A robot's forearm tube turns on this piece, which links it to the roll reducer. From the reducer's output face, z = 0, the neighbours are:

- the output, 76 mm across, with twelve M4 threads on a 57 mm circle; the fixed case round it, 90 mm across, ends at z = -3;
- a ball bearing 80 × 100 × 10 at z = 55 to 65, whose inner ring must be held both ways;
- an 85 mm shaft seal at z = 68 to 77, and a fixed collar of 89 mm radius that ends at z = 77;
- the tube's 170 mm flange at z = 95, with a 112 mm pilot bore, and eight M8 threads and a 6 mm pin hole on a 140 mm circle; the tube is 319 mm long and open right through, at least 76 mm wide;
- a diamond pin 6 × 16 for that hole, pressed into this piece for half its length, with a collar 8 × 1.5 that the tube's flange shuts in.

A 25 mm liner for cables is pressed in on the axis. The elbow can load the piece with 1,030 N m in bending, the reducer with 98 N m in torque. The tube's outside must stay smooth; 1,000 a year.

The shape is a cup with a wide flange. Turned from 170 mm bar it would start at 16 kg and end near 3.3 kg, so it is sand cast over a core. Ductile iron takes a ground seat for the bearing and a ground track for the seal.

The reducer's screws sit on a 10 mm web at the bottom of the cup, and a key over 400 mm long reaches them through the tube, which is already on by then. A 2 mm rim fits over the output and centres the spindle.

The bearing comes on from the reducer's end. The shaft is 0.4 mm smaller up to its seat, so the ring is pressed only over the last stretch, against the 85 mm shoulder, and a circlip holds it. The wall is thinnest at that groove, 4.25 mm; even the full 1,030 N m gives 1,030,000 / 16,500 = 62 MPa there.

The seal comes on from the same end, in its collar, and must climb the 85 mm step. The 0.5 mm chamfer there takes only 1 mm off the diameter, where the lip wants about 4.5 mm, and a longer one would eat up the bearing's shoulder. So the seal must be slid on over a tapered fitting sleeve that covers the 80 mm seat, butts against the step and is 85 mm across there.

To keep the tube smooth, its eight screws come from behind. The flange is 16 mm thick and their heads are sunk 9 mm, clear of the collar 2 mm away. The collar covers them, so the tube is screwed on before collar, bearing and circlip.

The part in build123d (millimetres):

```python
"""Roll spindle."""

import math
from collections import namedtuple
from build123d import *

STOCK = 3  # on cast faces that are machined
LEAD_IN = 0.5  # chamfer of seats and spigots
PITCH = {3: 0.5, 4: 0.7, 5: 0.8, 6: 1, 8: 1.25, 10: 1.5, 12: 1.75, 16: 2}
CLEAR = {3: 3.4, 4: 4.5, 5: 5.5, 6: 6.6, 8: 9, 10: 11, 12: 13.5}
DRILL_POINT = 140
LINK_DOWEL, LINK_DOWEL_L = 6, 16  # a diamond pin clocks the tube's flange
PIN_SEAT = (8.5, 1.7)
SEAL_LEAD_ANGLE = 30
ROLL_OUT_D = 76
ROLL_OUT_CIRCLE = 57
ROLL_OUT_H = 21
Groove = namedtuple("Groove", "d z width")
ROLL_SEAT_X = 190
SPINDLE_D = 80
SPINDLE_CORE = 68
SPINDLE_WEB = 10
LINER_D = 25
SPINDLE_BEARING_Z = 55
SPINDLE_BEARING_W = 10
SPINDLE_SHOULDER = 85
CIRCLIP_GROOVE = Groove(76.5, SPINDLE_BEARING_Z - 2.65, 2.65)
TUBE_X = 306
TUBE_FLANGE_R = 85
SPINDLE_FLANGE_T = 16
TUBE_GRIP = 7
TUBE_CIRCLE = 140
TUBE_PILOT = 112
WAYS = {"+X": (1, 0, 0), "-X": (-1, 0, 0), "+Y": (0, 1, 0), "-Y": (0, -1, 0), "+Z": (0, 0, 1), "-Z": (0, 0, -1)}
HERE, FLIP, CUT = Location(), Rot(180, 0, 0), Mode.SUBTRACT


def at(x=0, y=0, z=0, way="+Z", spin=0):
    """A place whose Z points that way."""
    return Location(Plane((x, y, z), (0, 1, 0) if "X" in way else (1, 0, 0), WAYS[way])) * Rot(0, 0, spin)


def up(z):
    return Pos(0, 0, z)


def ring(place, circle, count, start=0):
    return [place * Rot(0, 0, start + 360 * k / count) * Pos(circle / 2, 0) for k in range(count)]


def lifted(places, z):
    return [p * up(z) for p in places]


def arcs(corners):
    """Centre and radius of the arc that rounds each corner (x, y, radius); a hollow corner gets a negative radius."""
    points, out = [Vector(*c[:2]) for c in corners], []
    for k, corner in enumerate(corners):
        a, b = (points[k - 1] - points[k]).normalized(), (points[(k + 1) % len(points)] - points[k]).normalized()
        r = corner[2] if len(corner) > 2 else 0
        centre = points[k] + (a + b) * (r / abs(a.cross(b).Z) if r else 0)
        out.append((centre.X, centre.Y, math.copysign(r, b.cross(a).Z)))
    return out


def wrap(circles, inset=0, z=0):
    """The outline that runs anticlockwise along these arcs and their common tangents."""
    circles = [(x, y, r - inset) for x, y, r in circles]
    pairs = list(zip(circles, circles[1:] + circles[:1]))
    normals = [math.atan2(b[1] - a[1], b[0] - a[0]) - math.acos((a[2] - b[2]) / math.dist(a[:2], b[:2])) for a, b in pairs]

    def on(circle, angle):
        return circle[0] + circle[2] * math.cos(angle), circle[1] + circle[2] * math.sin(angle), z

    edges = []
    for k, (a, b) in enumerate(pairs):
        if a[2]:
            swing = (normals[k] - normals[k - 1]) % math.copysign(math.tau, a[2])
            edges.append(Edge.make_three_point_arc(*(on(a, normals[k - 1] + swing * f) for f in (0, 0.5, 1))))
        edges.append(Edge.make_line(on(a, normals[k]), on(b, normals[k])))
    return Wire(edges)


def oblong(x0, x1, y0, y1, r=0):
    return arcs([(x0, y0, r), (x1, y0, r), (x1, y1, r), (x0, y1, r)])


def turn(profile, place=HERE, mode=Mode.ADD):
    """Revolves corners (radius, z, rounding) about the Z of that place."""
    revolve(place * (Plane.XZ * Face(wrap(arcs(profile)))), Axis(place.position, Plane(place).z_dir), mode=mode)


Feature = namedtuple("Feature", "name kind places d depth inner size fit", defaults=(0, None, False))


def faced(name, place, d, high=STOCK + 1, inner=0):
    """A round face; the stock stands so high over it, and is open inside the diameter inner."""
    return Feature(name, "face", [place], d, high, inner)


def sunk(name, places, d, high):
    """Spot faces and counterbores, placed by their floors."""
    return Feature(name, "sink", places, d, high)


def drilled(name, places, d, depth):
    return Feature(name, "drill", places, d, depth)


def reamed(name, places, d, depth):
    return Feature(name, "ream", places, d, depth)


def pilot_hole(feature):
    """Diameter and full depth of the drilled hole."""
    if feature.kind == "tap":
        return feature.d - PITCH[feature.d], feature.depth + 2 * PITCH[feature.d]
    return (feature.d - 0.2, feature.depth + 1) if feature.kind == "ream" else (feature.d, feature.depth)


def cutter(f, point):
    """The room that a feature takes out."""
    r, over = f.d / 2, 2
    if f.kind == "flat":
        w, h = f.size[0] / 2, f.size[1] / 2
        outline = [(0, r - h, r), (0, h - r, r)] if w == r else oblong(-w, w, -h, h, r)
        return Solid.extrude(Face(wrap(outline)), (0, 0, f.depth))
    if f.kind in ("face", "sink"):
        profile = [(0, 0), (r, 0), (r, f.depth), (0, f.depth)]
    elif f.kind == "spigot":
        profile = [(f.inner / 2, 0), (r, 0), (r, f.depth + 1), (f.inner / 2 - LEAD_IN - 1, f.depth + 1), (f.inner / 2, f.depth - LEAD_IN)]
    elif f.kind == "mouth":
        profile = [(0, -f.depth), (r, -f.depth), (r + f.depth * math.tan(math.radians(SEAL_LEAD_ANGLE)), 0), (0, 0)]
    elif f.kind == "bore":
        mouth = [(r, -LEAD_IN), (r + LEAD_IN, 0), (r + LEAD_IN, over)] if f.fit else [(r, over)]
        profile = [(0, -f.depth), (r, -f.depth), *mouth, (0, over)]
    else:
        d, depth = pilot_hole(f)
        step = [] if f.kind == "drill" else [(d / 2, -f.depth), (r, -f.depth)]
        profile = [(0, -depth - d / 2 / math.tan(math.radians(point / 2))), (d / 2, -depth), *step, (r, over), (0, over)]
    return Solid.revolve(Plane.XZ * Face(wrap(arcs(profile))), 360, Axis.Z)


def machine(features, point=DRILL_POINT):
    for flat in (f for f in features if f.kind == "flat"):
        add(flat.places[0] * cutter(flat, point), mode=CUT, clean=False)
    if rounds := [place * cutter(f, point) for f in features if f.kind != "flat" for place in f.places]:
        add(rounds, mode=CUT, clean=False)


SPINDLE = at(ROLL_SEAT_X + ROLL_OUT_H, way="+X")
TUBE_DOWEL = at(TUBE_X, TUBE_CIRCLE / 2, 0, "+X")


def dowel_holes(*places):
    return reamed("dowel hole", list(places), LINK_DOWEL, LINK_DOWEL_L / 2 + 0.5)


def pin_seats(*places):
    return [sunk("pin collar seat", lifted(places, -PIN_SEAT[1]), PIN_SEAT[0], PIN_SEAT[1] + 0.5), dowel_holes(*places)]


TUBE_BOLTS = ring(at(TUBE_X - TUBE_GRIP, way="-X"), TUBE_CIRCLE, 8, 22.5)


def broken(corners, edge=LEAD_IN):
    """The half section (radius, z), with a chamfer on each square outer corner."""
    points, out = [Vector(d / 2, z) for d, z in corners], []
    for k, p in enumerate(points):
        a, b = (points[k - 1] - p).normalized(), (points[(k + 1) % len(points)] - p).normalized()
        out += [p + a * edge, p + b * edge] if p.X and b.cross(a).Z > 0.99 else [p]
    return [(round(p.X, 3), round(p.Y, 3)) for p in out]


def cut_groove(groove, place=HERE):
    turn([(groove.d / 2, groove.z), (groove.d, groove.z), (groove.d, groove.z + groove.width), (groove.d / 2, groove.z + groove.width)], place, CUT)


SPINDLE_L, SPINDLE_JOURNAL, SPINDLE_RELIEF = TUBE_X - ROLL_SEAT_X - ROLL_OUT_H, SPINDLE_D + 0.01, SPINDLE_D - 0.4  # k5 under the bearing only
SPINDLE_SECTION = broken([(LINER_D, 0), (ROLL_OUT_D, 0), (ROLL_OUT_D, -2), (SPINDLE_RELIEF, -2), (SPINDLE_RELIEF, CIRCLIP_GROOVE.z + 0.5),
                          (SPINDLE_JOURNAL, CIRCLIP_GROOVE.z + 1.5), (SPINDLE_JOURNAL, SPINDLE_BEARING_Z + SPINDLE_BEARING_W),
                          (SPINDLE_SHOULDER, SPINDLE_BEARING_Z + SPINDLE_BEARING_W), (SPINDLE_SHOULDER, SPINDLE_L - SPINDLE_FLANGE_T),
                          (2 * TUBE_FLANGE_R, SPINDLE_L - SPINDLE_FLANGE_T), (2 * TUBE_FLANGE_R, SPINDLE_L), (TUBE_PILOT - 0.1, SPINDLE_L),
                          (TUBE_PILOT - 0.1, SPINDLE_L + 4), (SPINDLE_CORE, SPINDLE_L + 4), (SPINDLE_CORE, SPINDLE_WEB + 2),
                          (LINER_D, SPINDLE_WEB + 2)])
SPINDLE_FEATURES = [drilled("output screws", ring(FLIP, ROLL_OUT_CIRCLE, 12), CLEAR[4], SPINDLE_WEB + 1),
                    faced("screw face", up(SPINDLE_WEB), SPINDLE_CORE - 2, 3),
                    sunk("counterbores", [SPINDLE.inverse() * p for p in TUBE_BOLTS], 14, SPINDLE_FLANGE_T - TUBE_GRIP + 0.5),
                    drilled("tube screws", ring(up(SPINDLE_L), TUBE_CIRCLE, 8, 22.5), CLEAR[8], TUBE_GRIP + 1),
                    *pin_seats(SPINDLE.inverse() * TUBE_DOWEL)]


def on(frame, places):
    return [frame * p for p in places]


with BuildPart() as spindle:
    turn(SPINDLE_SECTION)
    cut_groove(CIRCLIP_GROOVE)
    machine(SPINDLE_FEATURES)

result = spindle.part
```
